- Job: inside the end cap of a buoy's sealed float, keep the mooring eye's lock nut from turning while the eye is screwed in from outside. It also keeps water that follows the thread out of the float.
- Datum: the PVC cap's flat inner face, 50 mm across, with an 8.5 mm hole in its centre. The housing sits on this face for good.
- On the face lie a washer of 30 x 2 mm and then an M8 nut, 13 mm across flats and 9.2 mm high. The bolt ends 13.2 mm from the face.
- Foam begins 22 mm from the face.
- The mooring pull goes through the washer into the cap. The housing takes only the tightening torque, up to 10 N m.
- Lake water may stand inside it.
- 40 a year.

The housing must be watertight and never come off, so it is PVC, which can be solvent-welded to the cap. Forty a year pay for no mould, and it is milled from sheet with the weld face up.

At 49 mm across it uses nearly all of the flat. Round the 30.4 mm washer pocket this leaves a weld ring 9.3 mm wide, about 1,160 mm². A torque of 10 N m puts at most 0.5 MPa on it.

The hexagon is 13.5 mm across flats. Its corners have a 1.5 mm radius for the cutter, and still reach 7.56 mm from the centre, against the nut's 7.5 mm. It ends 12 mm deep, 0.8 mm past washer and nut at their nominal 11.2 mm.

The depths leave room for tolerances. The washer pocket is 2.5 mm deep, as a 2 mm washer may be 2.2 mm thick; a pocket of only 2 mm would let it hold the weld face 0.2 mm off the cap, and the weld might leak. With a lock nut of 9.5 mm, the most that ISO 7040 allows for M8, the two reach 11.7 mm. That is 0.2 mm too much for a hexagon 11.5 mm deep, and 0.3 mm less than this one's depth.

A 10 mm hole goes on to 16 mm, which clears the bolt's end by 2.8 mm. The 4 mm floor below it is unbroken and keeps the water in. The height of 20 mm stays clear of the foam.

CAD program (CadQuery, mm):

```python
"""Nut housing. Welded over the eye's hole inside a cap: it keeps the nut from turning and water out of the float."""

import cadquery as cq

WASHER_POCKET_Z = 2.5  # a 2 mm washer may be 2.2 thick, and must not hold the weld face off the cap
HOUSING_D, HOUSING_H, HOUSING_HOLE, HOUSING_FLOOR = 49, 20, 10, 4
WASHER_POCKET_D, NUT_POCKET, NUT_POCKET_R, NUT_POCKET_Z = 30.4, 13.5, 1.5, 12

pocket = (
    cq.Workplane("XY")
    .polygon(6, NUT_POCKET, circumscribed=True)
    .extrude(-NUT_POCKET_Z)
    .edges("|Z")
    .fillet(NUT_POCKET_R)
    .rotate((0, 0, 0), (0, 0, 1), 30)
)

housing = (
    cq.Workplane("XY")
    .circle(HOUSING_D / 2)
    .extrude(-HOUSING_H)
    .faces(">Z")
    .workplane()
    .hole(WASHER_POCKET_D, WASHER_POCKET_Z)
    .cut(pocket)
    .faces(">Z")
    .workplane()
    .hole(HOUSING_HOLE, HOUSING_H - HOUSING_FLOOR)
)

result = housing
```
